Back half of a gimbal's hand grip; 100,000 a year, outdoors. Datum: grip axis at the foot, y forward, z up, mm.
- Front half: meets at y 0 to z 117.3, outer radius 18.8. Screw pilots (x, z): (±12.7, 20), (±12.7, 61), (±9.2, 6.4). Holes 1.8: (±14.4, 114.2).
- Cell: 18.4 x 65, axis y -6, from z 12.6, loaded from behind past a sprung contact at its foot. A second, at z 79, presses on its top. Both are 6 wide and stand on a board at y 4.6.
- Removable cover: behind y -9.6, to z 72.2; latches (±13.1, 29), magnets 3 x 1 at (±11.9, 40). It must hide all screws.
- Shared with the front half: wheel journal 6, z 104, neck 4 x 1.5 at x 14.4; key 4.2 x 5.4, z 79; tripod nut 12 across flats, z 1.7 to 7.6, neck 8.
- Motor deck: catches at x ±10.9, y -1.6, z 116.6.
- Folded clamp: tab 6.7 wide enters 3.4 near z 82.
- Wrist strap at the foot.
- Tripod moment: 1.1 N m.

The shell needs many small features on both faces, so I mould it in ABS with 1.7 mm walls, parted at the seam. The cell lies in a trough of 9.45 mm radius, which leaves 0.25 mm round it. Two ramps lift the cell over the end of the lower contact as it goes in.

All six screws sit in wells under the cover. Above the cover no screw could be hidden, so two claws hook the deck's catches and two pegs locate the top. The claws need a slide from the open top.

Half a hexagon grips the tripod nut, drawn tight by the two foot screws, with ribs running to their bosses to carry the tripod's moment. A rib runs in the wheel's neck and keeps the wheel from pulling out. The clamp's tab gets a pocket 7 x 5.8 mm at its mouth and 4 mm deep. The strap eye is cut through the back of the foot, which the cover leaves free. Gimbal and phone weigh 0.56 kg, and a drop into the strap can pull with ten times that, 55 N. Over an opening 6 mm wide, a bar 1.2 mm high and only as deep as the wall, 2.2 mm, would take 55 x 6 / 8 = 41 N mm, or 78 MPa, where ABS yields near 45. So the eye's three cuts are no wider than 4 mm, which a doubled 1.2 mm cord still passes, and the bar between them reaches in to y -10. It is 4 mm deep, its ends run into the nut's ribs, and it takes 55 x 4 / 8 = 28 N mm, or 29 MPa.

CAD program (FreeCAD, mm):

```python
"""Rear shell."""

import math
import FreeCAD as App
import Part
from FreeCAD import Vector

R = 18.8                                # outer radius of the handle
WALL = 1.7
FLOOR = 1.5
DRAFT, RIB_DRAFT = 0.6, 0.9
PEG_D = 1.65
SNAP_W = 5
SNAP_PLAY = 0.1
HANDLE_H, COLLAR_Z, FOOT_R = 124, 117.3, 13.5
BACK_Y, BACK_R, BACK_FOOT_R, BACK_END = 17.2, 22.2, 15.5, 66.5
SIDE_KEY_Z = 79
SIDE_KEY_H = 5.4
SIDE_KEY_W = 4.2
WHEEL_Z = 104
WHEEL_X0 = 19.4
JOURNAL_D = 6
NECK_D = 4
NECK_X = 14.4
NECK_W = 1.5
POCKET_W, POCKET_H, POCKET_Z, POCKET_DEEP = 7, 5.8, 83.3, 4
DOOR_Y, DOOR_TOP, DOOR_SHOULDER, DOOR_HALF, DOOR_R = -9.6, 72.2, 67.3, 16.4, 4
EYE_W, EYE_H, EYE_SLOT_W, EYE_BAR_Y = 12.6, 9.1, 4, -10                       # the strap's bar reaches in to the last
NAIL_Z0, NAIL_Z1 = 25, 45
CELL_L = 65
CELL_Y = -6
CELL_Z = 12.6
BAY_R, BAY_Z0, BAY_Z1, BAY_WALL = 9.45, 9.5, 81.2, 1
TROUGH_END = [(6, DOOR_SHOULDER - 1.7), (-12, DOOR_SHOULDER - 0.6)]           # leans for the mould's shut-off
RAIL_X, RAIL_Z, RAIL_Y0, RAIL_Y1 = 4.2, CELL_Z - 0.7, -13.3, -9.3             # ramps that lift the cell over the lower contact's end
LATCH_X = 13.1
LATCH_Z = 29
SHELL_SCREWS = [(x, z) for x in (-12.7, 12.7) for z in (20, 61)]
FOOT_SCREWS = [(x, 6.4) for x in (-9.2, 9.2)]
CLAW_X, CLAW_Y, CLAW_Z = 10.9, -1.55, 116.45                                  # hold the rear shell's top to the pan deck
MAGNET_X, MAGNET_Z, MAGNET_D, MAGNET_H = 11.9, 40, 3, 1
SOCKET_AF = 12
SOCKET_NECK = 8
SOCKET_H = 7.6
SOCKET_GRIP = 0.04
SOCKET_RIBS = (3.9, 6.2)
SHELL_PEGS = [(-14.4, 114.2), (14.4, 114.2)]
CONTACT_W = 6


def sin(degrees):
    return math.sin(math.radians(degrees))


def cos(degrees):
    return math.cos(math.radians(degrees))


def tan(degrees):
    return math.tan(math.radians(degrees))


def outline(*corners):
    """A face through corners: (x, y), (x, y, radius) where it is rounded, or (x, y, "arc") for a point that an arc passes."""
    spots = []                          # points, and whether an arc passes them
    for k, corner in enumerate(corners):
        spot = Vector(corner[0], corner[1], 0)
        if len(corner) == 2 or corner[2] == "arc":
            spots.append((spot, len(corner) == 3))
            continue
        radius = corner[2]
        last, following = corners[k - 1], corners[(k + 1) % len(corners)]
        before = (Vector(last[0], last[1], 0) - spot).normalize()
        after = (Vector(following[0], following[1], 0) - spot).normalize()
        middle = (before + after).normalize()
        half = before.getAngle(after) / 2
        reach = radius / math.tan(half)
        spots += [(spot + before * reach, False),
                  (spot + middle * (radius / math.sin(half) - radius), True),
                  (spot + after * reach, False)]
    edges = []
    for k, (spot, on_arc) in enumerate(spots):
        after, arc_follows = spots[(k + 1) % len(spots)]
        if on_arc:
            edges.append(Part.Arc(spots[k - 1][0], spot, after).toShape())
        elif not arc_follows:
            edges.append(Part.LineSegment(spot, after).toShape())
    return Part.Face(Part.Wire(edges))


def oblong(x0, x1, y0, y1, radius=None):
    rounding = (radius,) if radius else ()
    return outline(*[(x, y, *rounding) for x, y in ((x0, y0), (x1, y0), (x1, y1), (x0, y1))])


def stadium(half, y0, y1):
    a, b = y0 + half, y1 - half
    return outline((half, a), (half, b), (0, y1, "arc"), (-half, b), (-half, a), (0, y0, "arc"))


def hexagon(across_flats):
    return outline(*[(across_flats / 2 / cos(30) * sin(a), across_flats / 2 / cos(30) * cos(a)) for a in range(0, 360, 60)])


def up(z, x=0, y=0, turn=0):
    return App.Placement(Vector(x, y, z), App.Rotation(Vector(0, 0, 1), turn))


def rearward(y, x=0, z=0):
    """A sketch plane at y that faces -y, with its x along x and its y along z."""
    return App.Placement(Vector(x, y, z), App.Rotation(Vector(1, 0, 0), 90))


def forward(y, x=0, z=0):
    """The same facing +y."""
    return rearward(y, x, z) * App.Placement(Vector(0, 0, 0), App.Rotation(Vector(0, 1, 0), 180))


def sideways(x, y=0, z=0):
    """A sketch plane at x that faces +x, with its x along y and its y along z."""
    return App.Placement(Vector(x, y, z), App.Rotation(Vector(1, 1, 1), 120))


def pad(sketch, place, depth, draft=0):
    """Extrudes a sketch from its place; it narrows by the draft."""
    if draft:
        end = sketch.makeOffset2D(-depth * tan(draft), join=2).Wires[0]
        solid = Part.makeLoft([sketch.OuterWire, end.translated(Vector(0, 0, depth))], True, True)
    else:
        solid = sketch.extrude(Vector(0, 0, depth))
    return solid.transformed(place.toMatrix())


def turned(corners, place):
    """Revolves an outline of radii and heights about the z of its place."""
    profile = outline(*corners).rotated(Vector(0, 0, 0), Vector(1, 0, 0), 90)
    return profile.revolve(Vector(0, 0, 0), Vector(0, 0, 1), 360).transformed(place.toMatrix())


def post(d, place, depth, draft=DRAFT):
    return turned([(0, 0), (d / 2, 0), (d / 2 - depth * tan(draft), depth), (0, depth)], place)


def hole(d, place, depth, draft=0):
    return post(d, place, depth, draft)


def grip_form(inset=0.0):
    """The handle's round body, flattened under the battery cover."""
    r, top = R - inset, HANDLE_H + 2 * inset
    body = turned([(0, inset), (r, inset, FOOT_R - inset), (r, top), (0, top)], up(0, turn=90))
    r, low = BACK_R - inset, inset - 1
    back = turned([(0, low), (r, low, BACK_FOOT_R - inset), (r, BACK_END, 22), (r + 6, BACK_END + 13), (r + 6, top + 1), (0, top + 1)],
                  up(0, 0, BACK_R - BACK_Y, turn=90))
    return body.common(back)


def handle_form(inset=0.0):
    """The rear of the handle with the wheel's boss."""
    face = WHEEL_X0 - 0.15 - inset
    boss = turned([(0, 10), (12 - inset, 10), (12.2 - inset, 13.6 - inset / 4), (10 - inset, face - 0.25), (0, face)],
                  sideways(0, 0, WHEEL_Z) * up(0, turn=45))
    return grip_form(inset).fuse(boss)


def arch(half, top, shoulder, corner, bottom=-3):
    """Outline of the battery cover or its pad: straight sides under a shallow arch."""
    rise = top - shoulder
    radius = (half ** 2 + rise ** 2) / (2 * rise)
    centre = top - radius
    # the rounding touches the side and the arch from within
    x = half - corner
    y = centre + math.sqrt((radius - corner) ** 2 - x ** 2)
    angle = math.atan2(y - centre, x)
    end_x, end_y = radius * math.cos(angle), centre + radius * math.sin(angle)
    mid_x, mid_y = x + corner * math.cos(angle / 2), y + corner * math.sin(angle / 2)
    return outline((half, bottom), (half, y), (mid_x, mid_y, "arc"), (end_x, end_y), (0, top, "arc"),
                   (-end_x, end_y), (-mid_x, mid_y, "arc"), (-half, y), (-half, bottom))


def eye_outline(more):
    return oblong(-EYE_W / 2 - more, EYE_W / 2 + more, -8, EYE_H + more, 2.6 + more)


def door_zone(more=0.0, y=DOOR_Y):
    """What the battery cover takes of the handle; it is notched round the strap eye."""
    zone = pad(arch(DOOR_HALF + more, DOOR_TOP + more - 0.4, DOOR_SHOULDER + more - 0.3, DOOR_R + more), rearward(y), 12, -3)
    return zone.cut(pad(eye_outline(-more + 0.3), rearward(y), 12, 3))


def seam_profile(more):
    """Side view, in y and z, of what the rear shell takes of the handle."""
    return outline((0, -2), (0, COLLAR_Z + more, 2 + more), (-22, COLLAR_Z + more + 0.3), (-22, -2))


def side_key_outline(more):
    return oblong(-SIDE_KEY_W / 2 - more, SIDE_KEY_W / 2 + more, -SIDE_KEY_H / 2 - more, SIDE_KEY_H / 2 + more, 0.8 + more)


def seam_openings():
    """Half of each lies in either shell: wheel journal, side key and tripod socket."""
    return [hole(JOURNAL_D + 0.25, sideways(16.5, 0, WHEEL_Z), 5),
            pad(side_key_outline(0.2), sideways(16, 0, SIDE_KEY_Z), 5),
            hole(SOCKET_NECK + 0.1, up(-1), 3.2)]


def socket_ribs(place, x0):
    """Ribs from x0 to each foot screw, and a web under its boss."""
    ribs = []
    for x, z in FOOT_SCREWS:
        for height in SOCKET_RIBS:
            ribs.append(pad(oblong((x0 - abs(x)) / 2, (abs(x) - x0) / 2, -0.5, 0.5),
                            place(0, math.copysign(abs(x) + x0, x) / 2, height), 17, -0.5))
        ribs.append(pad(oblong(-1.1, 1.1, -z, 0), place(0, x, z), 17, -DRAFT))
    return ribs


def socket_nest():
    """The foot screws draw both halves tight on the socket's hexagon, whose shoulder lies on the floor."""
    return pad(hexagon(SOCKET_AF - SOCKET_GRIP), up(WALL, turn=30), SOCKET_H - WALL + 0.1)


def bay_outline(r, back):
    """Across the cell's trough."""
    return outline((r + 0.01 * (CELL_Y - back), back), (r, CELL_Y), (0, CELL_Y + r, "arc"), (-r, CELL_Y), (-r - 0.01 * (CELL_Y - back), back))


def make_inner():
    """Bosses, ribs and claws inside the shell."""
    adds = []
    for x, z in SHELL_SCREWS:
        adds.append(post(6.1, rearward(0, x, z), -DOOR_Y - 0.5, -RIB_DRAFT))
        adds.append(pad(oblong(-2.6, 2.6, -2.2, 2.2), rearward(0, x + math.copysign(3.4, x), z), -DOOR_Y - 0.5, -RIB_DRAFT))
    for side in (1, -1):
        adds.append(post(MAGNET_D + 2, rearward(DOOR_Y + MAGNET_H + 1.3, side * MAGNET_X, MAGNET_Z), 1.8, 0))
    for x, z in SHELL_PEGS:
        adds.append(pad(oblong(-2.6, 2.6, -1.4, 1.4, 1.3), rearward(0, x + math.copysign(1.2, x), z), 12, -RIB_DRAFT))
    adds.append(pad(oblong(-POCKET_W / 2 - 1.2, POCKET_W / 2 + 1.2, -POCKET_H / 2 - 1.2, POCKET_H / 2 + 1.2, 1.2),
                    rearward(POCKET_DEEP + 1.2 - R, 0, POCKET_Z), 6, -RIB_DRAFT))
    adds.append(pad(oblong(-3.4, 3.4, 0.1, 1.1), rearward(-5, 0, BAY_Z1), 14, -DRAFT))  # stops the upper contact before it takes a set
    adds.append(pad(oblong(-0.62, 0.62, -4.6, 4.6), rearward(0, NECK_X + NECK_W / 2, WHEEL_Z), 12, -DRAFT))  # with the boss's face it takes a knock on the wheel
    for x, z in FOOT_SCREWS:
        adds.append(post(6.1, rearward(0, x, z), -DOOR_Y - 0.5, -RIB_DRAFT))
    adds += socket_ribs(rearward, EYE_SLOT_W / 2 + 0.3)
    adds.append(pad(oblong(-EYE_SLOT_W / 2 - 1, EYE_SLOT_W / 2 + 1, *SOCKET_RIBS), rearward(EYE_BAR_Y), 8, -RIB_DRAFT))  # deepens the strap's bar and ties it to the ribs
    for side in (1, -1):
        adds.append(pad(oblong(-1.15, 1.15, -1.15, 0), rearward(CLAW_Y + 2.3, side * CLAW_X, CLAW_Z), 18, -DRAFT))
        adds.append(pad(outline((0, -0.3), (0, 0.75), (0.4, 0.75), (2, 0), (2, -0.3)), sideways(side * CLAW_X - 1, CLAW_Y, CLAW_Z), 2))
    inner = adds[0]
    for shape in adds[1:]:
        inner = inner.fuse(shape)
    inner = inner.removeSplitter()
    inner = inner.cut(door_zone(FLOOR / 3, DOOR_Y + FLOOR / 3))
    return inner.common(handle_form(WALL / 2))


def make_rear_shell():
    cavity = handle_form(WALL)
    room = cavity.cut(door_zone(FLOOR, DOOR_Y + FLOOR))
    trough = pad(bay_outline(BAY_R + BAY_WALL, DOOR_Y + 0.5), up(0), DOOR_SHOULDER)
    trough = trough.common(pad(outline((-12, BAY_Z0 - 1.55), (6, BAY_Z0 - 1.35), *TROUGH_END), sideways(-15), 30))
    bay = pad(bay_outline(BAY_R, -22), up(0), DOOR_SHOULDER + 1)
    bay = bay.common(pad(outline((-23, BAY_Z0 - 0.1), (6, BAY_Z0 + 0.2), (6, 80), (-23, 80)), sideways(-15), 30))
    mouth = pad(oblong(-BAY_R - 0.2, BAY_R + 0.2, DOOR_SHOULDER - 0.3, CELL_Z + CELL_L + 1), rearward(0), 20, DRAFT)
    mouth = mouth.common(cavity)

    part = handle_form().common(pad(seam_profile(-0.15), sideways(-25), 50))
    part = part.cut(door_zone()).cut(room)
    part = part.fuse(trough).fuse(make_inner()).removeSplitter()
    part = part.cut(bay).cut(mouth)

    cuts = []
    for side in (1, -1):
        rail = []
        for y, half, top in ((CELL_Y + BAY_R - 0.6, 0.62, RAIL_Z + 0.13), (RAIL_Y1, 0.5, RAIL_Z), (RAIL_Y0, 0.46, BAY_Z0 - 0.1)):
            section = oblong(-half, half, BAY_Z0 - 0.7, top).OuterWire
            rail.append(section.transformed(rearward(y, side * RAIL_X).toMatrix()))
        part = part.fuse(Part.makeLoft(rail, True, True))
        cuts.append(pad(oblong(-1, 1, -SNAP_W / 2 - 0.8, SNAP_W / 2 + 0.8), forward(DOOR_Y, side * (LATCH_X + SNAP_PLAY - 1), LATCH_Z), FLOOR + 0.2))
    cuts.append(pad(oblong(-CONTACT_W / 2 - 0.4, CONTACT_W / 2 + 0.4, BAY_Z0 + 0.7, CELL_Z + 0.8), rearward(5), 4))
    cuts += seam_openings()
    cuts.append(socket_nest())
    cuts.append(hole(NECK_D + 0.3, sideways(NECK_X - 1, 0, WHEEL_Z), NECK_W + 1.5))
    # pocket for the jaw's tab, strap eye and nail recesses
    cuts.append(pad(oblong(-POCKET_W / 2, POCKET_W / 2, -POCKET_H / 2, POCKET_H / 2, 0.5), forward(-R - 0.2, 0, POCKET_Z), POCKET_DEEP + 0.2, 1))
    cuts.append(pad(oblong(-EYE_SLOT_W / 2, EYE_SLOT_W / 2, 5.6, 7.3, 0.3), forward(-18), 9, 0.5))
    cuts.append(pad(oblong(0.1 - EYE_SLOT_W / 2, EYE_SLOT_W / 2 - 0.1, 2.6, 4.3, 0.7), forward(-18), 11, 0.5))
    cuts.append(pad(oblong(-EYE_SLOT_W / 2, EYE_SLOT_W / 2, 0.8, 4.4), forward(-18), 6.4, 0.5))
    for side in (1, -1):
        cuts.append(pad(stadium(2, NAIL_Z0, NAIL_Z1), forward(DOOR_Y - 1, side * 18.05), 2.4))
        cuts.append(hole(MAGNET_D + 0.15, forward(DOOR_Y, side * MAGNET_X, MAGNET_Z), MAGNET_H))
    for x, z in SHELL_SCREWS + FOOT_SCREWS:
        cuts.append(hole(4.3, forward(DOOR_Y, x, z), -DOOR_Y - FLOOR, DRAFT))
        cuts.append(hole(2.4, rearward(0, x, z), FLOOR + 1))
    for x, z in FOOT_SCREWS:
        cuts.append(hole(4.8, forward(0, x, z), 5, -RIB_DRAFT))  # the trough passes the front shell's bosses
    for shape in cuts:
        part = part.cut(shape)
    for x, z in SHELL_PEGS:
        part = part.fuse(turned([(0, 0), (PEG_D / 2, 0), (PEG_D / 2, 2.4), (0.6, 2.8), (0, 2.8)], forward(0, x, z)))
    return part.removeSplitter()


result = make_rear_shell()
Part.show(result)
```
